- Covers the long opening in the top of a linear stage, while a carriage lifts it, passes under it and lays it down again.
- Datum: middle of the body, on its top face.
- Opening: 66 mm wide, body 410 mm long. Magnet strips 6 mm wide lie 38 mm either side of the middle.
- End plates carry on level to 218 mm each way. M3 clamp screws at 212.5 mm along, 35.5 mm either side.
- The carriage lifts it 9.5 mm over ramps with 25 mm radii and 25° slopes, between cheeks 86.8 mm apart.
- Bent at every pass, at up to 500 mm/s. It must lie flat again afterwards and be drawn taut when fitted.
- Chips, dust and workshop damp.
- One per stage, 1,200 a year.

The strip must cling to magnets, resist rust and spring back from a 25 mm radius thousands of times. Hard-rolled 301 stainless does all three, since rolling makes it magnetic. At 0.1 mm thick the bending stress is 200,000 × 0.1 / (2 × 25) = 400 MPa; at 0.2 mm it would double.

A width of 86 mm covers the opening by 10 mm on each side, reaches right over the magnets and leaves 0.4 mm to each cheek, which steer it. It spans 434 mm when fitted and ends 1 mm short of the end plates' outer faces.

It is laser cut from flat stock with no set bends, because the hump has to travel. The four screw holes are slots, 5 × 3.4 mm, so that the strip can be drawn tight before it is clamped.

The model, in build123d:

```python
"""Sealing strip, as fitted, with the carriage at mid-stroke; z = 0 is the body's underside, 56 below its top face.

Cut flat, it is 437.5 long, with its slots 428.5 apart, as the hump takes up 3.5.
"""

import math
from build123d import *

CLEARANCE = {3: 3.4, 4: 4.5, 5: 5.5}  # ISO 273 medium
BODY_L = 410
TOP_Z = 56
SLIDER_L = 110
STRIP_W, STRIP_L = 86, 434
STRIP_T = 0.1  # hard rolled, and so magnetic; it bends at 400 MPa
STRIP_TOP_Z, STRIP_R, STRIP_SLOPE = 65.5, 25, 25  # over the slider
STRIP_SLOT_L = 5
CREST_X = SLIDER_L / 2 + STRIP_R * math.tan(math.radians(STRIP_SLOPE / 2))
FOOT_X = CREST_X + (STRIP_TOP_Z - TOP_Z) / math.tan(math.radians(STRIP_SLOPE))
CLAMP_X, CLAMP_SCREW_Y = 7.5, 35.5


def outline(corners):
    """A face through corners (x, y) or (x, y, radius)."""
    with BuildSketch() as sketch:
        Polygon(*[c[:2] for c in corners], align=None)
        for x, y, radius in (c for c in corners if len(c) > 2 and c[2]):
            fillet(sketch.vertices().sort_by_distance((x, y))[0], radius)
    return sketch.sketch


def both_sides(half):
    """The corners of one half, followed by their mirror images."""
    return half + [(-c[0], *c[1:]) for c in reversed(half)]


shift = STRIP_T * math.tan(math.radians(STRIP_SLOPE / 2))
under = both_sides([(-STRIP_L / 2, TOP_Z), (-FOOT_X, TOP_Z, STRIP_R + STRIP_T), (-CREST_X, STRIP_TOP_Z, STRIP_R)])
over = both_sides([(STRIP_L / 2, TOP_Z + STRIP_T), (FOOT_X + shift, TOP_Z + STRIP_T, STRIP_R), (CREST_X + shift, STRIP_TOP_Z + STRIP_T, STRIP_R + STRIP_T)])
with BuildPart() as strip:
    with BuildSketch(Plane.XZ):
        add(outline(under + over))
    extrude(amount=STRIP_W / 2, both=True)
    with BuildSketch(Plane.XY.offset(TOP_Z)):  # slots, so that it can be drawn flat before it is clamped
        with GridLocations(BODY_L + 2 * CLAMP_X, 2 * CLAMP_SCREW_Y, 2, 2):
            SlotOverall(STRIP_SLOT_L, CLEARANCE[3])
    extrude(amount=1, both=True, mode=Mode.SUBTRACT)

result = strip.part
```
